Six PC cards must be held at the rear of a computer, 150 a year. Measure sideways from slot 1, up from the case's underside, and outward from the plane that the card brackets bear on. All in mm.

Slots are at 20.32 pitch. Brackets are 18.4 wide and 0.8 thick. Their tabs rest at height 124.5, each with an M3 screw 9.2 sideways and 5.08 outward. Their tongues, 10.2 wide, reach down to 4.5. Ports need windows 14 wide, heights 22 to 115.

The rear wall's opening runs from -10.5 to 112. M3 screws come through it at -19 and 121, heights 20 and 102. Their seats are 11 out at -19 and 12 out at 121. The wall is painted; toothed washers under the screws' heads bite through to its steel. The case's floor is 1 thick, with a lip 12 high at the wall. Mains parts fill the space beyond 115 between heights 30 and 95.5.

The cage must earth the brackets.

Bare galvanised steel, 1 mm thick, earths the brackets without masking. The six slots repeat the same window, bridge and threaded hole, so the blank is turret punched. The punch also forms the threads and bridges, and the sheet is then folded.

Windows of 14 mm leave 6.3 mm webs between slots. At the foot of each, a bridge pressed 2.4 mm inward leaves 1.4 mm for the 0.8 mm tongue, which holds the bracket's lower end without a screw.

A shelf 11.4 mm deep is folded outward at height 124.5 for the tabs. One millimetre of sheet would give an M3 screw two turns, so each hole is drawn into a 1.1 mm collar, which makes four.

The sides fold outward 11 and 12 mm to match the two seats. They end in four ears with clinch nuts, 12 mm high, and the two on the mains side pass above and below the mains parts. The sides start at height 13, over the lip.

CAD program (FreeCAD, mm):

```python
"""Card cage. Six PC bracket windows; the origin lies in the face that the brackets bear on,
level with the case's underside and 58 sideways from slot 1. y runs up and z inward, so outward is -z."""

import math

import FreeCAD as App
import Part
from FreeCAD import Vector

LENGTH = 400
WIDTH = 168
T, R = 1, 1  # sheet, inside radius of every bend
BEND = R + T
RELIEF = 1
SIDE_Y = WIDTH / 2
END_X = LENGTH / 2 - T  # where the end panels lie on the body
LIP_H = 12
M3_CLINCH = 4.2
COLLAR_H = 1.1
LOCK_Y = SIDE_Y - 7  # the near cage screws lie at -LOCK_Y
SLOT_PITCH = 20.32
SLOTS = [-58 + k * SLOT_PITCH for k in range(6)]
CAGE_X, SHELF_Z, CAGE_Y = -187, 124.5, (-69.5, 56)
WINDOW_W = 14
WINDOW_Z = (22, 115)
CAGE_EAR = (12, 13)
CAGE_SCREWS = [(y, z) for y in (-LOCK_Y, 63) for z in (20, 102)]
TAB_L = 11.4
TAB_SCREW_X = 5.08
TAB_SCREW_Y = 9.2
BRIDGE_L, BRIDGE_W, BRIDGE_H, BRIDGE_Z = 15, 4, 2.4, 8
X, Y, Z = Vector(1, 0, 0), Vector(0, 1, 0), Vector(0, 0, 1)


def block(x0, x1, y0, y1, z0, z1):
    """A box between limits."""
    return Part.makeBox(x1 - x0, y1 - y0, z1 - z0, Vector(x0, y0, z0))


def flange(corner, toward, rise, length, height, t=T):
    """A square bend and its leg. The sheet runs toward the outer corner and turns to rise."""
    axis = toward.cross(rise)
    start = corner - axis * (length / 2)

    def point(u, v):
        return start + toward * u + rise * v

    def bend_middle(radius):
        return point(-R - t + radius * math.sqrt(0.5), R + t - radius * math.sqrt(0.5))

    outer0, outer1 = point(-R - t, 0), point(0, R + t)
    inner0, inner1 = point(-R - t, t), point(-t, R + t)
    end0, end1 = point(0, height), point(-t, height)
    profile = Part.Wire([
        Part.Arc(outer0, bend_middle(R + t), outer1).toShape(),
        Part.LineSegment(outer1, end0).toShape(),
        Part.LineSegment(end0, end1).toShape(),
        Part.LineSegment(end1, inner1).toShape(),
        Part.Arc(inner1, bend_middle(R), inner0).toShape(),
        Part.LineSegment(inner0, outer0).toShape(),
    ])
    return Part.Face(profile).extrude(axis * length)


near, far = CAGE_Y
foot, top = LIP_H + RELIEF, SHELF_Z - BEND - RELIEF
left, right = near + BEND + RELIEF, far - BEND - RELIEF

sheet = block(near + BEND, far - BEND, T + 0.5, top, -T, 0)
sheet = sheet.fuse(block(left, right, foot, SHELF_Z - BEND, -T, 0)).removeSplitter()
openings = []
for y in SLOTS:
    openings.append(block(y - WINDOW_W / 2, y + WINDOW_W / 2, *WINDOW_Z, -T, 0))
    openings.append(block(y - BRIDGE_L / 2, y + BRIDGE_L / 2, BRIDGE_Z - BRIDGE_W / 2, BRIDGE_Z + BRIDGE_W / 2, -T, 0))
sheet = sheet.cut(openings)

folds = []
for y in SLOTS:  # bridges that take the tongues
    ramp = [(y - BRIDGE_L / 2, 0), (y - BRIDGE_L / 2 + BRIDGE_H, BRIDGE_H), (y + BRIDGE_L / 2 - BRIDGE_H, BRIDGE_H), (y + BRIDGE_L / 2, 0)]
    outline = [(u, v - T) for u, v in ramp] + ramp[::-1]
    points = [Vector(u, BRIDGE_Z - BRIDGE_W / 2, v) for u, v in outline]
    folds.append(Part.Face(Part.makePolygon(points + points[:1])).extrude(Y * BRIDGE_W))

folds.append(flange(Vector((left + right) / 2, SHELF_Z, 0), Y, -Z, right - left, TAB_L))
folds.append(block(right, far + BEND, SHELF_Z - T, SHELF_Z, -TAB_L, -BEND))

collars, holes = [], []
for y in SLOTS:  # drawn collars, tapped M3
    x = y + TAB_SCREW_Y
    collars.append(Part.makeCylinder((3 + T) / 2, COLLAR_H, Vector(x, SHELF_Z - T, -TAB_SCREW_X), -Y))
    holes.append(Part.makeCylinder(3 / 2, T + COLLAR_H, Vector(x, SHELF_Z, -TAB_SCREW_X), -Y))

for s, y, depth, screws in ((-1, near, END_X - T + CAGE_X, CAGE_SCREWS[:2]), (1, far, END_X + CAGE_X, CAGE_SCREWS[2:])):
    folds.append(flange(Vector(y, (foot + top) / 2, 0), X * s, -Z, top - foot, depth - BEND))
    for x, z in screws:
        folds.append(flange(Vector(y - s * T, z, -depth), -Z, X * s, *CAGE_EAR))
        holes.append(Part.makeCylinder(M3_CLINCH / 2, T, Vector(x, z, -depth)))

cage = sheet.multiFuse(folds).removeSplitter()
cage = cage.multiFuse(collars).cut(holes)

result = cage
Part.show(result)
```
